We need the piece that holds a swinging carrying handle on a thin drum. The wall is 0.6 mm stainless, 175 mm outside radius.

The handle is a loop of 5 mm wire. Its two inturned ends lie on one level axis, 2.7 mm off the wall, and reach to 4 mm either side of centre. The legs leave this axis 29 mm either side of centre. A loose 5 mm wire, 48 mm long, will be welded to the back of your part 5.2 mm below the axis to keep the loop's ends up.

The loop hangs about 13° off plumb, resting on your part. Lifted, it must stop at about 107° from plumb to leave room for a hand. It is then pulled up with 300 N, 50 mm out from the wall. The drum's inside must stay smooth and tight. There are two handles per drum: 6,000 a year.

No hole may go through the wall, so the plate is spot welded, and it traps the loop between itself and the drum. It is a 1.5 mm stainless 304 pressing, 78 x 52 mm, curved to the drum.

A ridge across it stands 7 mm off the wall and leaves 0.3 mm over the wire. Its flanks slope by 18° so that it leaves the die. A notch in each side, from 8.5 mm below the axis to 4 mm above it, lets the legs out. The notch's upper edges are the ears that stop the lifted loop. The lower ones are sills on which it hangs. Side punches cut these square, because a cut along the press's stroke would leave a sharp edge on the sloping flank.

Six welds sit in two rows 38.5 mm apart. At 300 N the lower row is pulled off the wall with 300 x 50 / 38.5 = 390 N, about 130 N a weld.

The part in FreeCAD (millimetres):

```python
"""Handle plate."""

from math import atan2, cos, degrees, hypot, radians, sin, tan
import FreeCAD as App
import Part
from FreeCAD import Vector

DRUM_R = 175
PLATE_W, PLATE_UP, PLATE_DOWN, PLATE_T, PLATE_CORNER = 78, 26.5, 25.5, 1.5, 5
RIDGE_OUT, RIDGE_DRAFT, RIDGE_BEND, RIDGE_LOW, RIDGE_DIP, RIDGE_HIGH = 4.3, 18, 1.5, 8.2, 3.2, 15.5
DIP_W, DIP_TOP_W, TAB_W, EAR_LOW = 26, 58, 51, 4  # the ears' edges stop the lifted loop just above level
WELD_D, WELD_DENT, WELD_PITCH, WELD_ROWS = 3.5, 0.25, 25, (21, -17.5)
LOOP_OUT = 2.7
SILL, SILL_IN = 8.5, 0.6  # the hanging loop rests on this edge of the notch, which is cut square across the ridge's flank
RIDGE_DEPTH = 20


def ridge_outline(offset, z):
    """The ridge's outline at height z, grown by offset, with its dip in the upper edge."""
    slope = atan2(RIDGE_HIGH - RIDGE_DIP, (DIP_TOP_W - DIP_W) / 2)
    corner = 2 * PLATE_CORNER
    run = corner * tan(slope / 2)
    low_r, high_r = corner - offset, corner + offset

    def half(side):
        points = [(PLATE_W + offset, -RIDGE_LOW - offset), (PLATE_W + offset, RIDGE_HIGH + offset)]
        for a in (0, slope / 2, slope):
            points.append((DIP_TOP_W / 2 + run - high_r * sin(a), RIDGE_HIGH - corner + high_r * cos(a)))
        for a in (slope, slope / 2, 0):
            points.append((DIP_W / 2 - run + low_r * sin(a), RIDGE_DIP + corner - low_r * cos(a)))
        return [Vector(side * x, y, z) for x, y in points]

    p = half(1) + half(-1)[::-1]
    segments = [
        p[0:2], p[1:3], p[2:5], p[4:6], p[5:8], p[7:9],
        p[8:11], p[10:12], p[11:14], p[13:15], p[14:16], [p[15], p[0]],
    ]
    curves = [Part.Arc(*s) if len(s) == 3 else Part.LineSegment(*s) for s in segments]
    return Part.Wire([c.toShape() for c in curves])


def plate_form(inset):
    """All that lies behind the handle plate's face, or inset behind it: the drum's curve and the ridge. z points outward."""
    shift, reach = inset / cos(radians(RIDGE_DRAFT)) - inset * tan(radians(RIDGE_DRAFT)), PLATE_W
    top_z = RIDGE_OUT - inset
    top = ridge_outline(-shift, top_z)
    base = ridge_outline(RIDGE_DEPTH * tan(radians(RIDGE_DRAFT)) - shift, top_z - RIDGE_DEPTH)
    ridge = Part.makeLoft([top, base], True, True)

    drum_r = DRUM_R + PLATE_T - inset
    drum = Part.makeCylinder(drum_r, 2 * reach, Vector(0, -reach, -DRUM_R - LOOP_OUT), Vector(0, 1, 0))
    size = PLATE_W + 20
    form = ridge.fuse(drum).common(Part.makeBox(size, size, 40, Vector(-size / 2, -size / 2, -20)))

    rim = [
        e for e in form.Edges
        if all(abs(v.Z - top_z) < 0.001 for v in e.Vertexes) and e.BoundBox.XLength > 1
    ]
    form = form.makeFillet(RIDGE_BEND + PLATE_T - inset, rim)

    def is_foot(edge):
        p = edge.valueAt((edge.FirstParameter + edge.LastParameter) / 2)
        return (abs(hypot(p.x, p.z + DRUM_R + LOOP_OUT) - drum_r) < 0.01
                and abs(p.x) < PLATE_W / 2 + 9 and abs(p.y) < PLATE_UP)

    return form.makeFillet(RIDGE_BEND + inset, [e for e in form.Edges if is_foot(e)])


def weld_dents():
    dents = []
    for x, y in [(i * WELD_PITCH, y) for i in (-1, 0, 1) for y in WELD_ROWS]:
        cone = Part.makeCone(
            WELD_D / 2 - WELD_DENT, WELD_D / 2 + WELD_DENT, 2 * WELD_DENT,
            Vector(0, y, PLATE_T - WELD_DENT - LOOP_OUT),
        )
        cone.rotate(Vector(0, 0, -DRUM_R - LOOP_OUT), Vector(0, 1, 0), degrees(x / DRUM_R))
        dents.append(cone)
    return dents


def rounded_box(length, width, height, corner, axis, radius):
    """A box whose edges along axis are rounded."""
    box = Part.makeBox(length, width, height, corner)
    edges = [e for e in box.Edges if abs(e.tangentAt(e.FirstParameter).dot(axis)) > 0.9]
    return box.makeFillet(radius, edges)


outline = rounded_box(
    PLATE_W, PLATE_UP + PLATE_DOWN, 30,
    Vector(-PLATE_W / 2, -PLATE_DOWN, -15), Vector(0, 0, 1), PLATE_CORNER,
)
plate = plate_form(0).cut(plate_form(PLATE_T)).common(outline)

for side in (-1, 1):
    notch_w = PLATE_W - TAB_W
    notch_x = side * PLATE_W / 2 - notch_w / 2
    notch = rounded_box(
        notch_w, EAR_LOW + SILL, 40,
        Vector(notch_x, -SILL, -20), Vector(0, 0, 1), PLATE_T,
    )
    # the sills
    sill = rounded_box(
        notch_w, PLATE_DOWN, 2 * RIDGE_OUT,
        Vector(notch_x, -PLATE_DOWN, -SILL_IN), Vector(0, 1, 0), PLATE_T,
    )
    plate = plate.cut(notch).cut(sill)

for dent in weld_dents():
    plate = plate.cut(dent)

result = plate.removeSplitter()
Part.show(result)
```
